The aft end of a submerged thruster needs closing, and the propeller shaft needs its rear bearing there. The front bearing sits in the stator, and the two must line up. Water lubricates both, so it has to get in.

Datum: motor axis at the pod's aft face, y forward.

- Pod: 32 mm outside, 28 mm bore, with a 3.2 mm hole on each side at y = 6.
- Stator: a 25 mm pilot from y = 10 to 13, then 27 mm across.
- Magnet rotor: 15 mm across, starts at y = 8.5.
- Shaft: 5 mm, 867 rpm. Bush: 5 x 7 mm, 4 mm long plus a flange 11 x 1 mm, on the rotor's side.
- Propeller hub: 22 mm across, its front at y = -10.

Thrust astern reaches about 1.5 N; reaction torque is 0.05 N·m. Two per robot, 40,000 a year, in chlorinated or salt water.

Alignment decides the shape. If the cap were located by the pod, the split housing's errors would reach the shaft. So a 24.92 mm socket is pressed on the stator's 25 mm pilot, and cap and stator become one cartridge with both bushes on one axis. In the pod's bore the 27.8 mm spigot has 0.1 mm of play all round.

The bush is pressed into a 7 mm seat in a central boss that ends at y = 7. Its flange then stands 0.5 mm short of the rotor and takes the thrust astern. A 5.8 mm hole round the shaft lets water reach the bush, but hardly further: the bush leaves only 0.05 mm round the shaft, and the stator is closed in front, so with this hole alone air would stay in the motor and the front bearing would run dry. The floor therefore has two 3 mm holes, 8.7 mm above and below the axis: water enters by the lower one, and air leaves by the upper.

Two ribs beside the boss hold 2.3 mm pilots for radial screws through the pod; they stop at 7.9 mm radius, clear of the rotor. Aft, a tapering rim carries the pod's line back to y = -8, 2 mm short of the hub's front.

Glass-filled polypropylene, injection moulded, keeps these fits under water.

CAD program (build123d, mm):

```python
"""End cap. Closes the pod aft and carries the aft bush; it is pressed on the stator, so that the two make one cartridge."""

import math
from build123d import *

THIN = 2.0  # wall of pod and cap
DRAFT = 1.0
PILOT = 2.3
LEAD_IN = 0.4
COVE = 0.5  # radius of an inside corner between walls, as a part of the wall
POD_D = 32
POD_LOCK_Y = 6
STATOR_Y = 10
STATOR_PILOT = (25, 3)  # the end cap is pressed on it, which lines up the two bushes
SHAFT_D = 5
BUSH_D = 7
BUSH_L = 4
AFT_BUSH_Y = 7
VENT_D, VENT_R = 3, 8.7  # holes through the floor: water enters by the lower one, and air leaves by the upper


def peg(at, way, d, length, draft=0.0):
    """A round boss or core pin from its free end, growing by the draft."""
    plane = Plane(origin=at, z_dir=way)
    if not draft:
        return Solid.make_cylinder(d / 2, length, plane)
    return Solid.make_cone(d / 2, d / 2 + length * math.tan(math.radians(draft)), length, plane)


def outline(corners, radius=0.0, inset=0.0):
    """A polygon with rounded corners, drawn in by inset."""
    with BuildSketch() as sketch:
        Polygon(*corners, align=None)
        if inset:
            offset(amount=-inset, kind=Kind.INTERSECTION)
        if radius:
            fillet(sketch.vertices(), max(radius - inset, 0.5))
    return sketch.face()


def corners(u0, u1, v0, v1):
    return [(u0, v0), (u1, v0), (u1, v1), (u0, v1)]


def prism(face, plane, depth, draft=0.0):
    """The face, laid on the plane and extruded along its normal; it narrows by the draft."""
    solid = Solid.extrude(face, (0, 0, abs(depth)))
    if draft:
        solid = solid.draft(solid.faces().sort_by(Axis.Z)[1:-1], Plane.XY, draft)
    return plane.location * (solid.mirror(Plane.XY) if depth < 0 else solid)


def at_y(y):
    """Sketches on it are in x, z; its normal points aft."""
    return Plane.XZ.offset(-y)


def end_cap_pilots(s, length=0.0):
    return peg((s * (POD_D / 2 + length), POD_LOCK_Y, 0), (-s, 0, 0), PILOT, POD_D / 2 - 7 + length)


r, spigot, seat = POD_D / 2, POD_D / 2 - THIN - 0.1, BUSH_D / 2
socket, end = STATOR_PILOT[0] / 2 - 0.04, STATOR_Y + STATOR_PILOT[1]
with BuildPart() as cap:
    with BuildSketch() as section:
        Polygon((SHAFT_D / 2 + 0.4, -2), (r - 2.4, -2), (r - 2.2, -8), (r - 1.2, -8), (r - 0.3, -6), (r, 0), (spigot, 0), (spigot - 0.15, end), (socket + LEAD_IN, end), (socket, end - LEAD_IN),
                (socket, STATOR_Y - 0.2), (spigot - 1.9, STATOR_Y - 0.2), (spigot - 2.15, 0), (seat + 2.1, 0), (seat + 2, AFT_BUSH_Y), (seat + LEAD_IN, AFT_BUSH_Y), (seat, AFT_BUSH_Y - LEAD_IN),
                (seat, AFT_BUSH_Y - BUSH_L - 0.5), (SHAFT_D / 2 + 0.4, AFT_BUSH_Y - BUSH_L - 0.5), align=None)
        fillet(section.vertices().filter_by_position(Axis.Y, -2, 0).filter_by_position(Axis.X, seat, spigot - 0.1), COVE * THIN)
    revolve(axis=Axis.Y)
    add([prism(outline(corners(*sorted((s * 7.9, s * (spigot - 1))), -2.9, 2.9)), at_y(-0.5), -STATOR_Y + 0.3, DRAFT) for s in (1, -1)])
    add([end_cap_pilots(s) for s in (1, -1)], mode=Mode.SUBTRACT)
    add([peg((0, 1, s * VENT_R), (0, -1, 0), VENT_D, 4) for s in (1, -1)], mode=Mode.SUBTRACT)

result = cap.part
```
